The idler wheels of a tracked robot turn on two ball bearings each, and something has to keep those bearings apart. That is your part.

Take the wheel's mid-plane as datum. Its two plates have their inner faces 7 mm either side, give or take 0.05. Each holds a flanged bearing, 3 × 7 × 3 mm, whose 0.8 mm flange lies against the plate's inner face. The bearing's inner ring is 4.3 mm outside, and the face of its outer ring starts at 5.9 mm diameter.

One M3 screw runs through both bearings into a fixed post and is tightened hard by pupils. The wheel must still turn freely, with a little end float. In the worst case it carries 170 N. We need 6,000 pieces a year, for dry indoor use.

If the screw's clamping force reached the outer rings, the wheel would bind. So the sleeve must touch only the inner rings and be slightly shorter than the space between the two flanges.

Between the plates lie 14 mm, less two flanges of 0.8, which is 12.4. I make the sleeve 12.1 mm long. The wheel then floats 0.3 mm, and still 0.2 when the plates stand at the near end of their tolerance.

The outside is 4.8 mm with 0.2 mm chamfers, so the end faces are 4.4 across: they cover the 4.3 mm inner ring and stay well inside the outer ring's 5.9. The bore is 3.2 mm, clear of the M3 screw, and leaves a wall of 0.8. Free-cutting brass, C360, turns cleanly at that wall. Facing and parting on the lathe give the length, the one size that matters here.

CAD program (build123d, mm):

```python
"""Bearing sleeve. It stands on z = 0; the wheel's mid-plane is at half its length, z = 6.05."""

from build123d import *

M3_CLEAR = 3.2
SPACER_L = 14  # between the plates' inner faces
FLANGE_W = 0.8
END_FLOAT = 0.3  # of the wheel on the outer rings: the axle screw clamps only inner rings and sleeve; plates less than 13.7 apart would themselves squeeze the outer rings
SLEEVE_D, SLEEVE_L = 4.8, SPACER_L - 2 * FLANGE_W - END_FLOAT
CHAMFER = 0.4
LOW = (Align.CENTER, Align.CENTER, Align.MIN)

with BuildPart() as sleeve:
    Cylinder(SLEEVE_D / 2, SLEEVE_L, align=LOW)
    chamfer(sleeve.edges().filter_by(GeomType.CIRCLE), CHAMFER / 2)
    Hole(M3_CLEAR / 2)

result = sleeve.part
```
